In a drone's rotor gearbox, the intermediate shaft receives a belt pulley's torque through a freewheel and drives the main gear. Take the top of the lower bearing as zero; up is positive.

- Bearings with 15 mm bore: −7 to 0, and 68 to 75.
- Main gear: 88 teeth, module 1.5, 14 mm wide from 3 to 17, on an axis 82.5 mm away.
- Oil seal for a 28 mm track, 22.5 to 26.5. Below it is an oil bath, above it a dry belt.
- Freewheel: 20 mm bore, 27 mm long, from 30 to 57, pressed on.
- A loose spacer from 59 to 68.

Torque is 13 N m in steady running and up to 30 N m while the clutch slips. Speed is 5,000 rpm. One per aircraft, 40 a year.

The axis distance and the gear leave a pinion of 22 teeth. At 30 N m its teeth carry 30 / 0.0165 = 1.8 kN, and bending at the root is 1,820 / (14 × 1.5 × 0.33) = 262 MPa. That calls for a hard skin over a tough core, so the shaft is 16MnCr5, case-hardened.

The pinion is cut in one piece with the shaft, so no key sits in the load path. Its teeth run 2 mm past the gear on each side, and small height errors cost no contact width.

Diameters fall from the pinion upward: 28 mm for the seal, 20.03 for the freewheel's press fit, 15.01 for the upper bearing. Seal, freewheel and upper bearing therefore go on from above. The tooth roots lie at 29.25 mm, so the hob runs out above the seal's track without marking it.

The shaft is turned with stock, hobbed and hardened. Journals, seal track and freewheel seat are then ground.

The model, in FreeCAD:

```python
"""Layshaft, standing on the z axis. The top of the lower bearing, the brief's zero, lies at z = 552."""

import math
import FreeCAD as App
import Part
from FreeCAD import Vector

MODULE = 1.5
PINION_TEETH = 22
BACKLASH = 0.1
LOWER_DECK_Z = 542
UPPER_DECK_Z = 620
DECK_T = 10
SHAFT_D = 15.01
SEAT_H = 7
GEAR_Z = 555
GEAR_W = 14
PULLEY_Z = 580
PULLEY_H = 31
SEAL = (35, 28, 4)
TOWER_TOP = 692


def spun(profile):
    """Turns a profile of (radius, height) about z."""
    points = [Vector(r, 0, z) for r, z in profile]
    face = Part.Face(Part.makePolygon(points + points[:1]))
    return face.revolve(Vector(0, 0, 0), Vector(0, 0, 1), 360)


def polar(r, degrees, z=0):
    return Vector(r * math.cos(math.radians(degrees)), r * math.sin(math.radians(degrees)), z)


def teeth(count, z=0):
    """The outline of an involute spur gear with a tooth on +x."""
    pitch, pressure = MODULE * count / 2, math.radians(20)
    base, root, tip = pitch * math.cos(pressure), pitch - 1.25 * MODULE, pitch + MODULE

    def involute(r):
        a = math.acos(min(base / r, 1))
        return math.tan(a) - a

    def half(r):
        return math.degrees((math.pi * MODULE / 2 - BACKLASH) / (2 * pitch) + involute(pitch) - involute(r))

    radii, edges = (root, pitch - 0.3 * MODULE, tip), []
    for k in range(count):
        a = k * 360 / count
        rise, fall = [[polar(r, a + s * half(r), z) for r in radii] for s in (-1, 1)]
        edges += [Part.Arc(*rise).toShape(),
                  Part.LineSegment(rise[2], fall[2]).toShape(),
                  Part.Arc(*fall[::-1]).toShape(),
                  Part.LineSegment(fall[0], polar(root, a + 360 / count - half(root), z)).toShape()]
    return Part.Face(Part.Wire(edges))


BEARING_Z = (LOWER_DECK_Z + DECK_T - SEAT_H, UPPER_DECK_Z, TOWER_TOP - 3 - SEAT_H)
DECK_TOP = LOWER_DECK_Z + DECK_T
SHAFT_TOP = UPPER_DECK_Z + SEAT_H
FREEWHEEL_SEAT = 20.03
TIGHT = SHAFT_D / 2

low, top, shoulder = BEARING_Z[0], GEAR_Z + GEAR_W + 2, PULLEY_Z + PULLEY_H
shaft = spun([(0, low), (TIGHT - 0.5, low), (TIGHT, low + 0.5), (TIGHT, DECK_TOP), (9.5, DECK_TOP), (9.5, top),
              (SEAL[1] / 2, top), (SEAL[1] / 2, PULLEY_Z - 1), (SEAL[1] / 2 - 0.5, PULLEY_Z),
              (FREEWHEEL_SEAT / 2, PULLEY_Z), (FREEWHEEL_SEAT / 2, shoulder - 0.5), (9.5, shoulder),
              (TIGHT, shoulder), (TIGHT, SHAFT_TOP - 0.5), (TIGHT - 0.5, SHAFT_TOP), (0, SHAFT_TOP)])
pinion = teeth(PINION_TEETH, GEAR_Z - 2).extrude(Vector(0, 0, GEAR_W + 4))

result = shaft.fuse(pinion).removeSplitter()
Part.show(result)
```
